The battery makes the stern of a small underwater vehicle heavy. This piece adds lift under one rear corner, below a flat deck. Measure x outward from the centre plane and y aft from mid-length.

- At least 0.2 kg of net lift in sea water, down to 300 m.
- Two M5 threads, 10 mm deep, in the deck's underside at (193, 216) and (126, 218).
- An upright's face stands at x = 111. A leg fills x 111 to 121 as far aft as y = 200.
- A thruster blows down through a 92 mm hole centred at (200, 146); keep out of it.
- The deck's rear edge runs from (111, 275) to (220, 236), then rounds forward. Stay inside that straight edge.
- 40 a year.

Lift needs volume, and the plan is hemmed in, so the depth does the work. The outline follows the deck's swept edge a few millimetres inside it. Its forward edge slants from y = 203 to 196, which clears the leg by about 2.5 mm and the thruster's hole by about 6 mm.

That leaves some 6,100 mm² of plan. At 55 mm deep, less the screw pockets, the block holds 0.326 litres. With pressure-rated foam of about 250 kg/m³ it lifts 0.326 x (1.025 - 0.25) = 0.25 kg.

It is routed from slab, then sealed and lacquered. The lower edges are rounded by 3 mm. The screw heads sit in 12 mm pockets, 19 mm below the deck, so that 30 mm screws with washers fill the deck's thread.

CAD program (CadQuery, mm):

```python
"""Stern float left, as seen from ahead: it hangs at starboard.
x points outward and y forward, so the brief's y is -y here; z = 0 is the deck's underside."""

import cadquery as cq

CLEAR = {2: 2.4, 2.5: 2.9, 3: 3.4, 4: 4.5, 5: 5.5, 6: 6.6}
PLATE = 10
INNER = 101  # the uprights' inner faces
OUTER = INNER + PLATE
FLOAT_CBORE = 12
TRIM_FLOAT = [(OUTER + 1, -271, 4), (237, -226, 26), (241, -196, 8), (OUTER + 1, -203, 4)]
TRIM_EDGE = 3
TRIM_SCREWS, TRIM_SEAT = [(193, -216), (126, -218)], 19
STERN_H = 55  # the block's depth below the deck

block = cq.Workplane("XY").polyline([(x, y) for x, y, r in TRIM_FLOAT]).close().extrude(-STERN_H)
for x, y, r in TRIM_FLOAT:
    corner = cq.selectors.NearestToPointSelector((x, y, -STERN_H / 2))
    block = block.edges("|Z").edges(corner).fillet(r)
block = block.faces("<Z").edges().fillet(TRIM_EDGE)

block = (
    block.copyWorkplane(cq.Workplane("XY", origin=(0, 0, -STERN_H)))
    .pushPoints(TRIM_SCREWS)
    .circle(CLEAR[5] / 2)
    .cutBlind(STERN_H)
    .pushPoints(TRIM_SCREWS)
    .circle(FLOAT_CBORE / 2)
    .cutBlind(STERN_H - TRIM_SEAT)
)

result = block
```
